Two parallel guides carry the moving carriage of a benchtop autosampler; this part is one of them.

- It spans 528 mm between the inner faces of two side panels of 1.5 mm sheet. Each panel is held to the guide's end by an M5 × 12 screw.
- Supports grip it from 4.5 to 12.5 mm from each end and are bored to suit. An M4 set screw in each locks it.
- Recirculating ball bushings run on it at 250 mm/s. The carriage has room for bushings up to 22 mm outside.
- If one guide takes the whole carriage, it carries 33 N at mid-span and may sag 0.5 mm at most.
- It is pushed in endways through the fitted bushings.
- Indoors, inside a housing with an open slot in front; the bushings are greased and sealed. We need 800 a year.

Sag settles the diameter. Between the supports 503 mm is free. Taken as simply supported, a 12 mm shaft sags 33 × 503³ / (48 × 200,000 × 1,018) = 0.43 mm. At 10 mm it would sag 0.9 mm. The 12 mm size takes bushings 21 mm outside, which fit the carriage.

Balls dent soft steel, so the shaft is hardened and ground stock, bought to size and sawn to 528 mm. Nothing is done to the running surface. Plain shaft steel will do inside the housing, where the greased bushings leave a film on it.

Both ends are faced and tapped M5, 12 mm deep; the screw enters 10.5 mm after the panel. A 0.8 mm chamfer leads the shaft past the bushings' balls and seals when it is pushed in.

The part in build123d (millimetres):

```python
"""X shaft."""

from build123d import *

WIDTH = 535
THIN = 1.5
SIDE_X = THIN + 0.5
SHAFT_D = 12
SHAFT_L = WIDTH - 2 * (SIDE_X + THIN)
HUB_D = 6.35
PITCH = {2.5: 0.45, 3: 0.5, 4: 0.7, 5: 0.8, 6: 1, HUB_D: 0.907}
UP = (0, 0, 1)
DOWN = (0, 0, -1)


def outline(points, plane=Plane.XY, radius=0):
    """A closed sketch; a third number in a point is that corner's own radius."""
    with BuildSketch() as sketch:
        Polygon(*[p[:2] for p in points], align=None)
        for p in points:
            if r := (p[2] if len(p) > 2 else radius):
                fillet(sketch.vertices().sort_by_distance((*p[:2], 0))[0], r)
    return plane * sketch.sketch


def turned(profile, mode=Mode.ADD):
    """A body of revolution about z from (diameter, z) points."""
    return revolve(outline([(d / 2, z) for d, z in profile], Plane.XZ), Axis.Z, mode=mode)


def pin_profile(d, z, edge):
    return [(0, z[0]), (d - 2 * edge, z[0]), (d, z[0] + edge), (d, z[1] - edge), (d - 2 * edge, z[1]), (0, z[1])]


def mouth(d, kind, seat):
    """The lead-in of a hole that fits."""
    return d + 0.6 if kind in ("ream", "bore") and not seat else 0


def holes(points, way, d, depth, kind="drill", blind=False, seat=None, sink=0):
    """Holes that enter at the points. kind: drill, tap, ream, or bore (flat floor). seat: a counterbore's diameter and depth; sink: a countersink's diameter."""
    sink = sink or mouth(d, kind, seat)
    entry = [(seat[0], 0), (seat[0], seat[1]), (d, seat[1])] if seat else [(sink, 0), (d, (sink - d) / 2)] if sink else [(d, 0)]
    floor = [(d, depth), (0, depth)]
    if blind and kind != "bore":
        core, past = {"drill": (d, 0), "tap": (d - PITCH.get(d, 0), 2 * PITCH.get(d, 0)), "ream": (d - 0.2, 0.7)}[kind]
        floor = [(d, depth), *([(core, depth), (core, depth + past)] if past else []), (0, depth + past + 0.3 * core)]
    tool = turned([(0, 0), *entry, *floor], Mode.PRIVATE)
    with Locations(*[Plane(p, z_dir=way) for p in points]):
        add(tool, mode=Mode.SUBTRACT)


with BuildPart() as part:
    turned(pin_profile(SHAFT_D, (0, SHAFT_L), 0.8))
    holes([(0, 0, 0)], UP, 5, 12, "tap", blind=True)
    holes([(0, 0, SHAFT_L)], DOWN, 5, 12, "tap", blind=True)

result = part.part
```
